At the tail of a quadcopter, the lower deck ends in two tongues, each under a standoff. Between a window and the notched rear edge, only a 5.5 mm wide bridge of 3 mm laminate joins them. The standoffs carry a soft mount with a receiver and aerials, which shakes the tongues in flight and in landings.

What is needed is a reinforcement for that bridge:

- It goes under the deck, on the same two M3 screws, 39 mm apart.
- The bridge runs from 7 to 1.5 mm ahead of the screws' line.
- Neither the window nor the notch may be covered, as leads pass there.
- The screws are 12 mm long and must keep 6 mm of thread above the deck.
- 2,000 a year.

A second layer is the simplest way to stiffen a bridge that can't grow wider. The lip repeats the tail's plan: two pads round the screws, joined by a strip 5.5 mm wide that lies exactly under the deck's bridge. Window and notch stay open.

It is 2.5 mm phenolic laminate. With 3 mm of deck, that leaves 6.5 mm of a 12 mm screw for thread. As a loose layer it adds 2.5³ / 3³ = 58 % to the bridge's bending stiffness.

The pads reach 5 mm outward from the screws' centres, which supports the whole head. The corners are rounded by 3 to 4 mm, so the strip runs into the pads without a sharp notch. Drilling and routing from sheet finish the piece.

The part in build123d (millimetres):

```python
"""Rear lip. The origin is the middle of the frame, 120 mm ahead of the screws' line, and y points to the tail."""

from build123d import *

LIP_T = 2.5
M3_HOLE = 3.2
REAR_POST = (19.5, 120)
REAR_LIP = [(12, 113, 3), (17, 111.5, 3), (24.5, 114.5, 4), (24.5, 125.5, 3), (14.5, 125.5, 3), (12.5, 118.5, 3)]


def outline(corners, plane=Plane.XY):
    """A face through corners (x, y) or (x, y, radius)."""
    with BuildSketch(plane) as sketch:
        Polygon(*[c[:2] for c in corners], align=None)
        for x, y, *radius in corners:
            if radius and radius[0]:
                fillet(sketch.vertices().sort_by_distance((x, y, 0))[0], radius[0])
    return sketch.sketch


def both_halves(half):
    """The corners of a right half, closed by their mirror image."""
    return half + [(-x, *rest) for x, *rest in reversed(half) if x]


def pair(point):
    x, y = point
    return [(x, y), (-x, y)]


with BuildPart() as lip:
    extrude(outline(both_halves(REAR_LIP)), LIP_T, dir=(0, 0, 1))
    with Locations(*pair(REAR_POST)):
        Hole(M3_HOLE / 2)

result = lip.part
```
